Turning this part sets how hard a mug press squeezes. It joins a sliding plunger to the bar that carries the moving jaw.

Distances are from the bar's rear face, along the common axis:
- The bar has a blind hole, 10 mm across and 11.5 mm deep. A 3 mm pin crosses it 6 mm deep, with its centre 5.5 mm off the axis. The part must turn freely in the hole but not come out.
- The plunger's front face lies 19.4 to 33.1 mm behind the bar, depending on the setting. It is tapped M10 × 1.25, 26 mm deep.
- A round lock nut, 8 mm thick with the same thread, runs against the plunger's face.
- The user turns the part with a spanner.
- The jaw is loaded with 230 N, or 360 N when set too tight, 31 mm off the axis.
- 6,000 a year.

The offset load makes this a bending problem: 360 N × 31 mm = 11 N m. On the thread's 8.5 mm root that is about 190 MPa, roughly half the yield of cold-drawn 11SMnPb30. This steel also turns quickly, and zinc plating protects it.

It is turned from hexagon bar, 13 mm across flats, with 7 mm of the hexagon left for the spanner. The hexagon's front face is the shoulder that pushes on the bar. Ahead of it a journal, 11 mm long, turns in the hole with 0.08 mm of play. A groove, 3.6 mm wide and 7.6 mm across at the bottom, passes the pin with 0.2 mm to spare, while the full journal beyond it, deeper in the hole, can't get past.

The shank extends 36 mm behind the hexagon. At the longest setting nearly 10 mm is still in the plunger. At the shortest the tip stops 2.4 mm before the thread's end, and 4.4 mm remains between hexagon and nut.

The part in CadQuery (millimetres):

```python
"""Spindle. About the shoulder that bears on the jaw bar; the thread points to +z."""

import math

import cadquery as cq

RUNNING = 0.08
HEX_AF = 13
HEX_T = 7
SPINDLE_L = 36
CHAMFER = 0.8
THREAD_D = 10
JOURNAL_D, JOURNAL_L, GROOVE_D, GROOVE_W, GROOVE_AT = 10, 11, 7.6, 3.6, 6

groove = (
    cq.Workplane("XY", origin=(0, 0, -GROOVE_AT - GROOVE_W / 2))
    .circle(JOURNAL_D / 2)
    .circle(GROOVE_D / 2)
    .extrude(GROOVE_W)
)

spindle = (
    cq.Workplane("XY")
    .polygon(6, HEX_AF / math.cos(math.pi / 6))
    .extrude(HEX_T)
    .union(cq.Workplane("XY").circle(THREAD_D / 2).extrude(HEX_T + SPINDLE_L))
    .union(cq.Workplane("XY").circle((JOURNAL_D - RUNNING) / 2).extrude(-JOURNAL_L))
    .faces("<Z or >Z")
    .edges()
    .chamfer(CHAMFER)
    .cut(groove)
)

result = spindle
```
